This cover closes a drone's left side beside its circuit boards. Measure x aft from the motors' centre, y left from the centreline and z up from the lower plate; the upper plate is at z = 25. It fits between covers at x = -38 and x = 52, round a 6 mm column at (47, 18), with a 4.2 mm hole above it at (-34, 19). Boards reach y = 20.5, and the body's side is at y = 23. Motor wires, three of 2.3 mm toward each arm, cross that side between x = 24 and 35 and again between -35 and -24, up to z = 7. Between the arms the lower plate's edge is at y = 31 at x = 0, and runs out to y = 40 at x = 25 and x = -25. A USB-C socket faces out at x = 4.5, z = 15.2. A 20 mm battery strap passes at x = -3.5, just under the upper plate, and a 2.5 mm cable tie crosses the lower plate at x = -10.5. It sees sun and dust; 5,000 a year.

Most of the shape comes from what must pass through the wall. I mould it in ASA, 1.8 mm thick, so that its inner face at y = 21.2 clears the boards by 0.7 mm.

Over each set of wires stands a hood, open toward the arm and 7.2 mm high at its mouth, so the wires leave without a sharp turn. A skirt joins the two hoods along the plate's edge. The cover leaves its mould sideways, so a slide drawn out downward forms the hollow behind them, and the hollow's sides slope 4° for it where steel shuts on steel.

The USB window is 15 x 8.5 mm, which takes the plug's grip as well as its tip. The upper edge is cut down 4 mm over a length of 37 mm for the strap, and a small notch below clears the cable tie.

At the rear a sleeve slides over the column, and at the front a peg enters the upper plate. The two plates trap the cover, so it needs no screws.

The part in FreeCAD (millimetres):

```python
"""Middle cover left. Here y runs to the right, so the cover lies at negative y."""

import math
import FreeCAD as App
import Part
from FreeCAD import Vector

ARM_Z = 50
ARM_T = 7
PLATE_T = 3
BAY_H = 25
MIDDLE_Z = ARM_Z + ARM_T
FLOOR_Z = MIDDLE_Z + PLATE_T
PEG_D = 3.8
PEG_H = 1.8
DRAFT, SHUT_OFF = 0.6, 4
BODY_HALF = 23
WAIST_Y = 31
COLUMN_XS = (-102, -59, 47, 108)
COLUMN_Y = 18
SLEEVE_BORE = 6.3
WALL, SLEEVE_HALF, BRACKET_HALF, BRACKET_Y = 1.8, 4.6, 2.3, 16.8
INNER_Y = BODY_HALF - WALL
PEG_Y = 19
MIDDLE_PEG = -34
BLOCK_TO = -38
HOOD_H, HOOD_OPEN, HOOD_PEAK, HOOD_REACH, SKIRT_END = 9, 7.2, 14, 35.6, 16.5
STRAP_NOTCH, USB_X, USB_Z = (-23, 14), 4.5, 75.2
SEAM_X, SEAM_W, SEAM_DEPTH = -18.6, 1, 0.5
TIE_X = -10.5
TIE_W = 2.5


def lean(depth, degrees=DRAFT):
    """How far a drafted face draws in over that depth."""
    return depth * math.tan(math.radians(degrees))


def outline(points, z=0):
    """A closed polygon at height z."""
    return Part.makePolygon([Vector(x, y, z) for x, y in [*points, points[0]]])


def prism(points, height):
    """A polygon extruded up from z = 0."""
    return Part.Face(outline(points)).extrude(Vector(0, 0, height))


def span(x, y, z):
    """A block between the limits given on each axis."""
    return Part.makeBox(x[1] - x[0], y[1] - y[0], z[1] - z[0], Vector(x[0], y[0], z[0]))


def both_sides(shape):
    """The shape together with its mirror image in x."""
    return shape.fuse(shape.mirror(Vector(0, 0, 0), Vector(1, 0, 0))).removeSplitter()


def sleeve_plan(x):
    """The part of a cover that goes round the column at x. It is widest at the wall's inner face."""
    half = [(SLEEVE_HALF - 2, COLUMN_Y - SLEEVE_HALF), (SLEEVE_HALF - 0.2, COLUMN_Y - SLEEVE_HALF + 2), (SLEEVE_HALF, INNER_Y), (SLEEVE_HALF - WALL, BODY_HALF)]
    return [*((x + out, y) for out, y in half), *((x - out, y) for out, y in half[::-1])]


def column_bore(x):
    """Narrowest at half height, where two core pins meet, with a lead-in at each end."""
    mouth, lead_in = SLEEVE_BORE / 2 + lean(BAY_H / 2), 0.25
    profile = [(0, 0), (mouth + lead_in, 0), (mouth, lead_in), (SLEEVE_BORE / 2, BAY_H / 2), (mouth, BAY_H - lead_in), (mouth + lead_in, BAY_H),
               (0, BAY_H), (0, 0)]
    face = Part.Face(Part.makePolygon([Vector(x + r, COLUMN_Y, z) for r, z in profile]))
    return face.revolve(Vector(x, COLUMN_Y, 0), Vector(0, 0, 1), 360)


def peg_bracket(x, level):
    """A ledge inside a cover's upper or lower edge, with the peg that enters the plate."""
    inward = -1 if level else 1
    sections = []
    for y, less in ((INNER_Y, 0), (BRACKET_Y, 0.15)):
        half = BRACKET_HALF - less
        outer, inner = level - inward, level + inward * (WALL - less)
        corners = [(x - half, outer), (x + half, outer), (x + half, inner), (x - half, inner), (x - half, outer)]
        sections.append(Part.makePolygon([Vector(px, y, pz) for px, pz in corners]))
    # the loft runs past the cover's edge and is trimmed flush with it
    room = span((x - 5, x + 5), (BRACKET_Y - 1, INNER_Y + 1), sorted((level, level + inward * 5)))
    ledge = Part.makeLoft(sections, True, True).common(room)
    peg = Part.makeCylinder(PEG_D / 2, PEG_H, Vector(x, PEG_Y, min(level, level - inward * PEG_H)))
    return ledge.fuse(peg)


def hood_room():
    """The hollow under the hoods and behind the skirt, where the motors' leads pass."""
    half = [(HOOD_REACH, PEG_Y), (HOOD_REACH, 38), (SKIRT_END, 38), (SKIRT_END, 33.3), (7.4, WAIST_Y - WALL)]
    # the same outline, drawn in by d on every side
    d = lean(HOOD_OPEN, SHUT_OFF)
    slope = math.atan2(33.3 - (WAIST_Y - WALL), SKIRT_END - 7.4)
    half_top = [(HOOD_REACH - d, PEG_Y + d), (HOOD_REACH - d, 38 - d), (SKIRT_END + d, 38 - d),
                (SKIRT_END + d, 33.3 - d * math.tan(math.pi / 4 - slope / 2)),
                (7.4 + d * math.tan(slope / 2), WAIST_Y - WALL - d)]
    foot, top = ([*h, *((-x, y) for x, y in h[::-1])] for h in (half, half_top))
    peak = Part.makeLoft([outline([(13, BODY_HALF), (15.5, 31.5), (31, BODY_HALF)], HOOD_OPEN),
                          outline([(15.8, 23.2), (16.2, 24.2), (18, 23.2)], HOOD_PEAK - 2.5)], True, True)
    base = Part.makeLoft([outline(foot), outline(top, HOOD_OPEN)], True, True)
    return base.multiFuse([peak, peak.mirror(Vector(0, 0, 0), Vector(1, 0, 0))]).removeSplitter()


def middle_cover(usb=False):
    """The wall beside the board stack, with a skirt between the arms and a hood over each motor's leads."""
    x, (front, back), start, end = COLUMN_XS[2], STRAP_NOTCH, BLOCK_TO + 0.5, COLUMN_XS[2] - SLEEVE_HALF - 1
    eave = [(11.5, 33), (16, 35), (32, 27.5), (35, 22)]
    skirt = prism([(0, 22), (0, WAIST_Y), (7, WAIST_Y), *eave[1:]], HOOD_H)
    peak = Part.makeLoft([outline([(11.5, 22), *eave], HOOD_H),
                          outline([(15, 22), (15, 23.4), (16, 23.6), (17, 23.3), (17.3, 22)], HOOD_PEAK)], True, True)
    ramp = Part.Face(Part.makePolygon([Vector(0, 22, HOOD_H), Vector(0, WAIST_Y, HOOD_H), Vector(0, 22, HOOD_H + 0.6),
                                       Vector(0, 22, HOOD_H)])).extrude(Vector(14, 0, 0))
    hood = both_sides(skirt.multiFuse([peak, ramp]).removeSplitter())

    wall = prism([(start, INNER_Y), (end - 2.5, INNER_Y), (end - 1.5, INNER_Y - WALL), (x - 3, INNER_Y - WALL), (x - 3, INNER_Y), (end, INNER_Y), (end, BODY_HALF),
                  (start, BODY_HALF)], BAY_H)
    cover = wall.fuse(prism(sleeve_plan(x), BAY_H)).removeSplitter()
    cover = cover.fuse(hood).removeSplitter()
    cuts = [
        hood_room(),
        span((front, back), (INNER_Y, BODY_HALF), (BAY_H - 4, BAY_H)),
        span((SEAM_X - SEAM_W / 2, SEAM_X + SEAM_W / 2), (BODY_HALF - SEAM_DEPTH, BODY_HALF), (HOOD_PEAK, BAY_H)),
        span((TIE_X - TIE_W / 2 - 0.3, TIE_X + TIE_W / 2 + 0.3), (16, 40), (0, 1.4)),
    ]
    if usb:
        z = USB_Z - FLOOR_Z - 0.5
        plug = span((USB_X - 7.5, USB_X + 7.5), (INNER_Y, BODY_HALF), (z - 4.25, z + 4.25))  # room for a USB-C plug
        cuts.append(plug.makeFillet(1, [e for e in plug.Edges if e.BoundBox.YLength > 1]))
    cuts.append(column_bore(x))
    for tool in cuts:
        cover = cover.cut(tool)
    return cover.fuse(peg_bracket(MIDDLE_PEG, BAY_H)).removeSplitter()


result = middle_cover(usb=True).mirror(Vector(0, 0, 0), Vector(0, 1, 0))
Part.show(result)
```
